Front half of a toy robot's forearm, and chassis of its claw drive. Datum: forearm axis, v down from the elbow, x outward, h forward of the parting plane; mm.
- Upper arm: 23 spigot in the top; an 8.35 sleeve crosses it at v 15. A 20 N push at the hand acts 100 beyond.
- Gearbox: mounting face h 5, with 5.1 sockets at (11.5, 33.9) and (−16.1, 55.2) that end at h −6.2; a screw comes through each from behind.
- Crank: 2 mm pin at (−3.9, 46), ending at h 17.7; parts turn below h 12.5.
- Switch: 5.8 square, face at x −14.9, v 46, h 10.9.
- 5 mm lamp at (0, 34), behind an amber light strip.
- Wrist ring: 42 neck, notched at x 2; must not turn.
- Rear half: screws at (±23, 61.3); 7.85 socket at v 15.
- 3.5 hose outward at v 43.
- 100,000 a year, indoors.

If all the drive parts stand on one half, their centres depend on one mould. So this ABS shell, with 1.8 mm walls, carries the whole drive, and the other half closes it. Between its three clasps, though, the ring groove at v 12.5 thins the wall. Cut 1.05 mm deep to a sharp root, it would leave only 0.75 mm, a notch that ABS fills poorly and a knock can crack. So it is 0.5 mm deep, with its root rounded to 0.3 mm, and leaves 1.3 mm. The rear half's designer is asked for the same groove, so that the ring matches all round.

Two posts reach 6.2 mm past the parting and hold the gearbox. A third boss ends at h 12.75 and takes the last 5 mm of the crank's pin. The gearbox holds the pin's other end, so gear forces don't bend it as a cantilever.

A hollow post at v 15 passes through the upper arm's sleeve into the rear half's socket. Held at both ends, it keeps the forearm from turning and helps the spigot's seat to take the push on the hand. Coring it avoids a thick lump of plastic.

Two lipped cheeks and a rib form the switch's cradle. A rib at x 2 enters the wrist ring's notch. The lamp sits in a 5.05 mm socket behind a 1.2 mm slot, and a wider groove outside takes the light strip.

The part in CadQuery (millimetres):

```python
"""Left forearm front. The origin is the elbow; the brief's x, v and h run along +X, -Z and -Y."""

import math
import cadquery as cq

Z = cq.Vector(0, 0, 1)
DRAFT = 1.2
PIN_DRAFT = 0.7
CEMENT = 0.05  # bond line under a trim
GATE_MARK = 0.5  # room for what a gate leaves
PILOT_D = 1.85
WELL_BOSS_D = 7.8
BOSS_D = 5.0
HOSE_D = 3.5
HOSE_COLLAR = (6.6, 2.5)  # moulded on each end of a hose, behind the wall
HOSE_END_X = 29.4
COARSE = 0.8
PINION = 10
WRIST_WHEEL = 24
GEAR_PIN = (2, 14)
BOX_SCREWS = [(-14.6, 2), (6.7, -25.6)]
BOX_POST_TIP = -11.2
WRIST_AXIS_ANGLE = -100.5
WRIST_CENTRES = COARSE * (PINION + WRIST_WHEEL) / 2
SPIGOT_R = 11.5
ELBOW_POST = 15
ARM_WALL = 1.8
FOREARM_PROFILE = [(0, -3), (12.8, -3), (26, 8, 12), (31.5, 31, 60), (30.4, 58, 50), (26, 78), (0, 78)]
FOREARM_END, FOREARM_GROOVE, FOREARM_STEP = 74, (26.9, 12.5), [(19.5, 3.2), (21.4, 3.35), (21.7, 4.7), (20.8, 4.7)]
FOREARM_SCREWS = [(23, 61.3, 1.2, 13), (-23, 61.3, 1.2, 13)]  # x, v, joint, pilot floor
SIDE_BOSS = (43, 20, 34)  # v, diameter, face
LAMP_STRIPE = [(0, 16), (0, 55), (-3, 60.5), (-3, 70.5)]
CLAW_LAMP = (0, 34, 20)  # x, v and the height of its seat
CLAW_INDEX_PRESS = 0.5
CLAW_LID = 5
CLAW_BOX_AT = (9.5, 48.5)
ROD_LEVEL = (9.6, 12.2)
WRIST_NECK_R = 21
WRIST_KEY = (2, 21.3)  # x and height of the ribs that keep the wrist ring from turning
ROD_EYE_D = 11
LAMP_D = 5
INDEX_BODY = (5.8, 7)
INDEX_PLUNGER = (2, 6)

PARTING = cq.Plane((0, 0, 0), (1, 0, 0), (0, 1, 0))  # x and v; heights run against its normal
LENGTHWISE = cq.Plane((0, 0, 0), (0, 1, 0), (-1, 0, 0))  # radius and v
CROSSWISE = cq.Plane((0, 0, -SIDE_BOSS[0]), (0, 1, 0), (0, 0, -1))  # radius and x, at the side bosses


def tan(degrees):
    return math.tan(math.radians(degrees))


def polar(radius, degrees):
    return radius * math.cos(math.radians(degrees)), radius * math.sin(math.radians(degrees))


def oblong(u0, u1, v0, v1):
    return [(u0, v0), (u1, v0), (u1, v1), (u0, v1)]


def shrunk(corners, inset):
    """The outline with every side moved inward by inset."""
    points = [cq.Vector(*c[:2]) for c in corners]
    sides = [(b - a).normalized() for a, b in zip(points, points[1:] + points[:1])]
    hand = math.copysign(1, sum(a.cross(b).z for a, b in zip(points, points[1:] + points[:1])))
    out = []
    for k, corner in enumerate(corners):
        before, after = sides[k - 1], sides[k]
        point = points[k] + Z.cross(before + after) * (hand * inset / (1 + before.dot(after)))
        convex = math.copysign(1, hand * before.cross(after).z)
        out.append((point.x, point.y, max(corner[2] - convex * inset, 0.3) if corner[2:] and corner[2] else 0))
    return out


def stripe(line, width):
    """The outline of a strip along an open line."""
    points = [cq.Vector(*p) for p in line]
    ways = [(b - a).normalized() for a, b in zip(points, points[1:])]
    steps = [Z.cross(a + b) * (width / 2 / (1 + a.dot(b))) for a, b in zip(ways[:1] + ways, ways + ways[-1:])]
    return [(p.x, p.y) for p in [*(p + s for p, s in zip(points, steps)), *(p - s for p, s in zip(points[::-1], steps[::-1]))]]


def outline(plan, corners):
    """A closed wire on a workplane, from corners (x, y, radius); the first corner is sharp."""
    points = [cq.Vector(*c[:2]) for c in corners]
    plan = plan.moveTo(points[0].x, points[0].y)
    for k in range(1, len(corners)):
        here, radius = points[k], corners[k][2]
        if radius:
            back, on = (points[k - 1] - here).normalized(), (points[(k + 1) % len(points)] - here).normalized()
            half = back.getAngle(on) / 2
            reach = radius / math.tan(half)
            start, end = here + back * reach, here + on * reach
            middle = here + (back + on).normalized() * (radius / math.sin(half) - radius)
            plan = plan.lineTo(start.x, start.y).threePointArc((middle.x, middle.y), (end.x, end.y))
        else:
            plan = plan.lineTo(here.x, here.y)
    return plan.close()


def block(corners, h0, h1, inset=0, draft=DRAFT):
    """A drafted prism: it has its size at h0 and narrows toward h1 (widens, with a negative draft)."""
    first = outline(cq.Workplane(PARTING).workplane(offset=-h0), shrunk(corners, inset))
    last = outline(first.workplane(offset=h0 - h1), shrunk(corners, inset + abs(h1 - h0) * tan(draft)))
    return last.loft(ruled=True)


def peg(u, v, d, tip, root, draft=PIN_DRAFT):
    """A round pin that is d across at its tip and widens by draft toward its root."""
    start, way, length = cq.Vector(u, -tip, -v), cq.Vector(0, tip - root, 0), abs(root - tip)
    if draft:
        return cq.Solid.makeCone(d / 2, d / 2 + length * tan(draft), length, start, way)
    return cq.Solid.makeCylinder(d / 2, length, start, way)


def turned(profile, plane=LENGTHWISE, inset=0):
    """A body of revolution from corners (radius, place along the axis); those at radius 0 stay on the axis."""
    corners = [(c[0] if was[0] else 0, *c[1:]) for was, c in zip(profile, shrunk(profile, inset))]
    return outline(cq.Workplane(plane), corners).revolve(360, (0, 0, 0), (0, 1, 0))


def stub(u, v, root=1):
    """Stock for a post that reaches across the parting."""
    return peg(u, v, WELL_BOSS_D + 1.6, -25, root, 0)


def boss(u, v, tip, root=60):
    return peg(u, v, BOSS_D, tip, root)


def pilot(u, v, mouth, floor):
    """The cored hole in which a tapping screw cuts its thread."""
    return peg(u, v, PILOT_D + 0.08, mouth - 0.3, floor, -PIN_DRAFT)


def pin_hole(u, v, d, mouth, floor):
    """A cored hole that is d across at its floor."""
    return peg(u, v, d, floor, mouth - 0.3)


def barrel(inset=0):
    return turned(FOREARM_PROFILE, inset=inset)


def side_boss(wall):
    r = SIDE_BOSS[1] / 2
    return turned([(0, -36), (r - 3, -36), (r, -32.5, 2), (r, 32.5, 2), (r - 3, 36), (0, 36)], CROSSWISE, wall)


def ends(wall):
    face = SIDE_BOSS[2]
    return block(oblong(-face, face, -0.5, FOREARM_END), -3, 40, wall)


def collar_seat():
    """Two angles behind the hose's collar, so that the hose can't be pushed into the gears."""
    back, v, r = HOSE_END_X - 0.3, SIDE_BOSS[0], HOSE_COLLAR[0] / 2 + 0.25
    angle = [(back - 1.2, 2.2), (back, 2.2), (back, r), (33, r), (33, r + 1.4), (back - 1.2, r + 1.4)]
    return [block([(x, v + way * u) for x, u in angle], 0, 12, draft=-PIN_DRAFT) for way in (1, -1)]


def in_claw_box(x, y):
    """A place in the gearbox's plan, as the left forearm's x and v."""
    return CLAW_BOX_AT[0] + y, CLAW_BOX_AT[1] + x


def wrist_key():
    x, height = WRIST_KEY
    return block(oblong(x - 1.2, x + 1.2, FOREARM_END - 6, FOREARM_END - 1), height, 33, draft=-PIN_DRAFT)


def claw_index():
    """The face of the claw's index switch, as x, v and height. The push rod's eye holds it shut from one dead centre to the other."""
    x, v = crank
    return x - ROD_EYE_D / 2 + CLAW_INDEX_PRESS - INDEX_PLUNGER[1], v, sum(ROD_LEVEL) / 2


def index_cradle():
    """A floor rib and two cheeks with lips behind the switch."""
    (face, v, h), half = claw_index(), INDEX_BODY[0] / 2 + CEMENT
    back = face - INDEX_BODY[1] - CEMENT
    cheek = [(face - 0.3, half + 0.2), (face - 0.3, half + 1.4), (back - 1.3, half + 1.4), (back - 1.3, half - 0.7), (back - 0.1, half - 0.7), (back - 0.1, half + 0.2)]
    cheeks = [block([(x, v + way * u) for x, u in cheek], h - 1.5, 35, draft=-PIN_DRAFT) for way in (1, -1)]
    return [*cheeks, block(oblong(face - 4.3, face - 2.7, v - half - 0.7, v + half + 0.7), h + half, 35, draft=-PIN_DRAFT)]


post_tip = CLAW_LID + BOX_POST_TIP
posts = [in_claw_box(*screw) for screw in BOX_SCREWS]
crank = in_claw_box(*polar(WRIST_CENTRES, WRIST_AXIS_ANGLE))

# the half barrel with its side bosses, ring groove and clasps
radius, v = FOREARM_GROOVE
groove = turned([(radius + 1, v - 4), (radius + 1.5, v + 1.3), (radius - 0.4, v, 0.3)])  # its rounded root leaves 1.3 mm of wall
plate = barrel(-0.9).intersect(block(oblong(22, 35, 24, 64), -2, 8))
half = barrel().cut(groove).union(side_boss(0)).union(plate).union(turned(FOREARM_STEP))
for plan, top in [
    (oblong(-2.6, 2.6, v - 5.5, v + 2.5), 35),
    (oblong(15, 33, v - 5.5, v + 2.5), 2.6),
    (oblong(-33, -15, v - 5.5, v + 2.5), 2.6),
]:
    half = half.union(barrel(-0.5).intersect(block(plan, -2, top)))
half = half.intersect(ends(0))
for post in [(0, ELBOW_POST), *posts]:
    half = half.union(stub(*post))

# the room inside, all that lies behind the parting plane, and the mouths
room = (
    barrel(ARM_WALL)
    .union(side_boss(ARM_WALL))
    .intersect(ends(ARM_WALL))
    .union(cq.Workplane(PARTING).rect(800, 800).extrude(120))
    .union(cq.Workplane("XY", origin=(0, 0, -4)).circle(SPIGOT_R + 0.1).extrude(5))
    .union(cq.Workplane("XY", origin=(0, 0, -99)).circle(WRIST_NECK_R + 0.15).extrude(99 - (FOREARM_END - 3)))
    .union(cq.Workplane("YZ", origin=(28, 0, -SIDE_BOSS[0])).circle((HOSE_D + 0.3) / 2).extrude(10))
)
standing = [
    peg(0, ELBOW_POST, WELL_BOSS_D, -15, 40),
    boss(*crank, ROD_LEVEL[1] + 0.55),
    *(peg(*post, BOSS_D - 0.1, post_tip, 40) for post in posts),
    *index_cradle(),
    wrist_key(),
    peg(*CLAW_LAMP[:2], LAMP_D + 2.6, CLAW_LAMP[2], 40),
    *(boss(x, v, -joint) for x, v, joint, floor in FOREARM_SCREWS),
    *collar_seat(),
]
for body in standing:
    room = room.cut(body)
half = half.cut(room)

# holes for screws, lamp and pins
for x, v, joint, floor in FOREARM_SCREWS:
    half = half.cut(pilot(x, v, -joint, floor))
half = half.cut(pin_hole(*CLAW_LAMP[:2], LAMP_D + 0.05, CLAW_LAMP[2], CLAW_LAMP[2] + 9.3))
for post in posts:
    half = half.cut(pilot(*post, post_tip, post_tip + 20))
half = half.cut(peg(0, ELBOW_POST, 4.4, 23, -16))
half = half.cut(peg(*crank, GEAR_PIN[0] + 0.03, 0, CLAW_LID + GEAR_PIN[1] - 1.2, 0))

half = half.cut(block(stripe(LAMP_STRIPE, 1.2), 23.5, 35, draft=0).cut(barrel(2.2)))
(x, v), *rest = LAMP_STRIPE  # the window's groove runs on at its upper end, to take the mark of the window's gate
half = half.cut(block(stripe([(x, v - GATE_MARK), *rest], 2.4), 20, 35, -0.1, 0).cut(barrel(0.75)))

result = half
```
